The capacitive scale of a height gauge needs an outer film that also carries the coarse marks a user checks the display against.

- It is bonded onto an unbroken sealing film, 16.8 mm wide and 720 mm long, in a groove of the upright. The groove has 0.05 mm of depth left.
- A sensor passes 0.2 mm above it and felt wipers rub along it, so the face must be even and must not conduct.
- Marks show centimetres from 0 to 50 and inches from 0 to 20, and can be told apart at a glance.
- They are read at the lower edge of the moving head. At zero that edge is 10 mm above the film's lower end.
- Oily fingers and dust.
- 2,000 a year.

Only 0.05 mm of depth is left, so the cover is a polyester foil of just that thickness. It insulates, and felt slides on it easily.

An etched die, its edges raised from one steel sheet, cuts outline and marks in one stroke. Bent steel rule, about 0.7 mm thick, is too coarse for marks 1.6 mm wide in rows 1 mm apart. The marks are openings filled flush with ink, so wipers and sensor still meet an even face. The sealing film beneath is unbroken, so the openings don't bare the scale.

Centimetres stand to the left of the middle and inches to the right, 51 marks and 21. Each mark is a slanted bar 3.5 mm long across the film and 2 mm high, starting 0.5 mm from the middle. The two rows slant at 35 degrees in one continuous direction across the film, and are read at their inner ends. Both zeros lie 10 mm above the lower end, where the head's edge stands at zero.

Without figures the marks of a row are all alike, and a user has to count up from zero and can't tell them apart at a glance. So each mark has its number, 2.5 mm high, in the 4.4 mm that is free between the row and the film's edge. Two narrow digits take about 3.2 mm of that. The number's top is level with the mark's inner end. A centimetre mark's outer end lies 2.5 mm higher, and a number centred beside it would stay hidden until the head was 3.7 mm past the mark, so that a user would take the number below.

The numbers are screen-printed once the marks are filled, in a two-part, non-conducting ink for polyester, which stands up well to oil and rubbing. The print is about 0.01 mm thick. Felt rides over that, and 0.19 mm of the 0.2 mm gap to the sensor is left.

CAD program (build123d, mm):

```python
"""Scale cover. The origin is at mid-length on the bonded face, with +Y up: the lower end is at y = -360, both zeros at y = -350."""

from math import radians, tan
from build123d import *

BASE_H = 58
BEAM_Z = 10
BEAM_L = 768
BEAM_TOP = BEAM_Z + BEAM_L
SCALE_W = 16.8
FOIL_T = 0.05
SCALE_L = BEAM_TOP - BASE_H
RANGE = 500
TICK_L, TICK_H, TICK_X, TICK_SLANT = 3.5, 2, 0.5, 35
DROP = 25
ARM_DROP = 94
CASE_H = 102
TICK_0 = DROP + ARM_DROP - CASE_H / 2 - BASE_H  # the ticks are read at the housing's lower edge


def ticks():
    """The corners of each tick: centimetres on the left, inches on the right, read at their inner ends."""
    zero, fall = TICK_0 - SCALE_L / 2, tan(radians(TICK_SLANT))
    corners = [(0, -TICK_H / 2), (TICK_L, -TICK_H / 2), (TICK_L, TICK_H / 2), (0, TICK_H / 2)]
    return [[(side * (TICK_X + x), zero + n * pitch + side * (y - x * fall)) for x, y in corners]
            for side, pitch in ((-1, 10), (1, 25.4)) for n in range(round(RANGE / pitch) + 1)]


with BuildPart() as cover:
    with BuildSketch():
        Rectangle(SCALE_W, SCALE_L)
        for corners in ticks():
            Polygon(*corners, align=None, mode=Mode.SUBTRACT)
    extrude(amount=FOIL_T)
    # The numbers are print and have no shape here: 2.5 high, centred 6.2 to each side of the middle,
    # with their tops level with the inner ends of their ticks, so that the head doesn't hide them

result = cover.part
```
